A walking robot needs three of these a year: one at the waist and one at the top of each thigh. Each holds a servo and passes its torque to the piece below.

Datum: the servo's axis, along x; y forward, z up, in mm. The discs are 22 across, with outer faces at x ±21, eight M2 threads on a 16 circle, and 8 mm hubs with screws standing up to 4 proud. They enter 0.2 narrower than that. The case's tail sweeps a radius of 40.5 below.

The piece below has its face at z -56.4. From it rise a bar (y -12.5 to -6) and a lip (y 12.5 to 17), 30.5 wide and 5.4 high (the lip 5.3), with M2 holes at x 0 and ±10.3, z -53.7. Two three-wire leads pass down through the joint.

The servo stalls at 2.5 N·m.

The servo has to slide in with its hubs standing proud, so each arm has a seat sunk 1 mm, and a channel from the tip for the hub, covered by a hood. The tips end 5 mm past the axis; five M2 screws hold each disc. These shapes come in one piece as a resin print.

The arms are 4 mm thick and 24 mm wide below the seat. If one arm took all the stall torque, it would see 2500 / (4 × 24² / 6) = 6.5 MPa. They widen to 34 mm at the base, and a 3 mm brace joins them at the front. Its nearest corner is 41.4 mm from the axis, just outside the tail's sweep.

Underneath, a bar and a lip complete the lap, with slots for steel nuts. The screws pull the laps together sideways and bend nothing. Torque over laps 25 mm apart is 100 N. Between the bars, a 26 × 11 mm opening passes the leads.

The model, in build123d:

```python
"""Fork. The fork of the waist and of each thigh, around its axis, with its base below."""

import math
from build123d import *

HORN_FACE = 21
HORN_PCD = 16
M2_HOLE = 2.2
NUTS = {2: (4, 1.6), 2.5: (5, 2), 3: (5.5, 2.4)}  # ISO 4032
PLAY = 0.2
NUT_PLAY = 0.1
LEAD_IN = 0.5
ARM_IN, ARM_OUT, SEAT_D, CHANNEL = 20, 24, 23, 8.6
HOOD_D, HOOD_TOP, HOOD_ROOF = 11.5, 29.5, 2
HALF_RING = range(180, 361, 45)
FORK_TIP, FORK_NECK, FORK_STEP, FORK_BASE, FORK_FOOT, FORK_BRACE = 5, 12, 13, 48, 51, 39
DEPTH, WALL = 17, 3  # half the depth of fork and thigh
TONGUE_W, TONGUE_H, TONGUE_PITCH = 30.5, 5.4, 10.3
TONGUE_IN, TONGUE_NUT, TONGUE_LAP, CABLE_WAY = 6, 9, 12.5, (26, 11)
ADD = Mode.ADD
CUT = Mode.SUBTRACT
X, Y, Z = Vector(1, 0, 0), Vector(0, 1, 0), Vector(0, 0, 1)
BOTH = (-1, 1)


def facing(origin, out, tail):
    """A place whose z points out and whose -y points along tail."""
    return Plane(origin, x_dir=(-Vector(tail)).cross(Vector(out)), z_dir=out).location


def about(middle, width):
    return middle - width / 2, middle + width / 2


def block(x, y, z, mode=ADD):
    """A box between two values on each axis."""
    with Locations(Vector(*(sum(span) / 2 for span in (x, y, z)))):
        Box(*(abs(b - a) for a, b in (x, y, z)), mode=mode)


def round_bar(d, z0, z1, mode=ADD, at=((0, 0),)):
    with Locations(*[(x, y, (z0 + z1) / 2) for x, y in at]):
        Cylinder(d / 2, abs(z1 - z0), mode=mode)


def outline(points, r=0):
    """A sketch through the points, with its corners rounded."""
    with BuildSketch() as sketch:
        with BuildLine():
            Polyline(*points, close=True)
        make_face()
        if r:
            fillet(sketch.vertices(), r)
    return sketch.sketch


def mirrored(points):
    """The right half of an outline, closed by its mirror image."""
    return [*points, *[(-x, y) for x, y in reversed(points)]]


def prism(sketch, axis, a, b, mode=ADD):
    """Extrudes a sketch from a to b along an axis; it lies in (y, z), (x, z) or (x, y)."""
    plane, way = {"x": (Plane.YZ, X), "y": (Plane.XZ, Y), "z": (Plane.XY, Z)}[axis]
    extrude(Pos(way * a) * (plane * sketch), amount=b - a, dir=way, mode=mode)


def ring(angles):
    """Places on the horn's bolt circle."""
    return [(HORN_PCD / 2 * math.cos(math.radians(a)), HORN_PCD / 2 * math.sin(math.radians(a))) for a in angles]


def horn_seat(place, tip, hood=True, rim=False):
    """Seat for a horn or idler that slides in from the arm's tip: a shoulder, five holes, and a channel for its nave under a hood."""
    with Locations(place):
        if hood:
            round_bar(HOOD_D, ARM_OUT, HOOD_TOP)
            block((-HOOD_D / 2, HOOD_D / 2), (0, tip), (ARM_OUT, HOOD_TOP))
            block((-HOOD_D, HOOD_D), (tip, HOOD_D), (ARM_OUT, HOOD_TOP), CUT)
        half, start = (SEAT_D / 2, 0) if rim else (SEAT_D, -SEAT_D / 4)
        round_bar(SEAT_D, ARM_IN, HORN_FACE, CUT)
        block((-half, half), (start, tip), (ARM_IN, HORN_FACE), CUT)
        round_bar(CHANNEL, ARM_IN, HOOD_TOP - HOOD_ROOF, CUT)
        block((-CHANNEL / 2, CHANNEL / 2), (0, tip), (ARM_IN, HOOD_TOP - HOOD_ROOF), CUT)
        round_bar(M2_HOLE, ARM_IN, ARM_OUT, CUT, ring(HALF_RING))
    lead_in = outline([(tip - LEAD_IN, HORN_FACE), (tip, HORN_FACE), (tip, HORN_FACE + LEAD_IN)])
    extrude(place * (Plane.YZ * lead_in), amount=half, both=True, mode=CUT)


def tongue(z, way):
    """Half of a lap joint, standing up (1) or down (-1) from a face at z: a bar with two nut slots, and a lip for the other half's bar.
    Both laps face the same way, so the halves meet with free room and close sideways, and the screws bend nothing."""
    flats, thick = NUTS[2]
    across, top = about(0, TONGUE_W), z + way * TONGUE_H
    block(across, (-way * TONGUE_LAP, -way * TONGUE_IN), (z, top))
    block(across, (way * TONGUE_LAP, way * DEPTH), (z, top - way * PLAY / 2))
    for x in BOTH:
        block(about(x * TONGUE_PITCH, flats + NUT_PLAY), (-way * TONGUE_NUT, -way * (TONGUE_NUT - thick - PLAY)), (z, top), CUT)
    with Locations(facing((0, 0, (z + top) / 2), Y, -Z)):
        round_bar(M2_HOLE, -DEPTH, DEPTH, CUT, [(k * TONGUE_PITCH, 0) for k in (-1, 0, 1)])


def cable_way(z0, z1):
    w, d = CABLE_WAY
    prism(outline(mirrored([(w / 2, -d / 2), (w / 2, d / 2)]), WALL), "z", z0, z1, CUT)


FORK_SEATS = [facing((0, 0, 0), x * X, -Z) for x in BOTH]

side = [(-FORK_NECK, 0), (WALL - FORK_NECK, FORK_TIP), (FORK_NECK - WALL, FORK_TIP), (FORK_NECK, 0), (FORK_NECK, WALL - FORK_STEP), (DEPTH, -FORK_STEP - WALL),
        (DEPTH, -FORK_FOOT), (-DEPTH, -FORK_FOOT), (-DEPTH, -FORK_BRACE), (-FORK_NECK, -FORK_STEP)]
with BuildPart() as fork:
    prism(outline(side), "x", -ARM_OUT, ARM_OUT)
    block((-ARM_IN, ARM_IN), (-DEPTH, DEPTH), (-FORK_BASE, FORK_TIP), CUT)
    block((-ARM_IN, ARM_IN), (DEPTH - WALL, DEPTH), (-FORK_BASE, -FORK_BRACE))
    tongue(-FORK_FOOT, -1)
    cable_way(-FORK_FOOT, -FORK_BASE)
    for seat in FORK_SEATS:
        horn_seat(seat, FORK_TIP)

result = fork.part
```
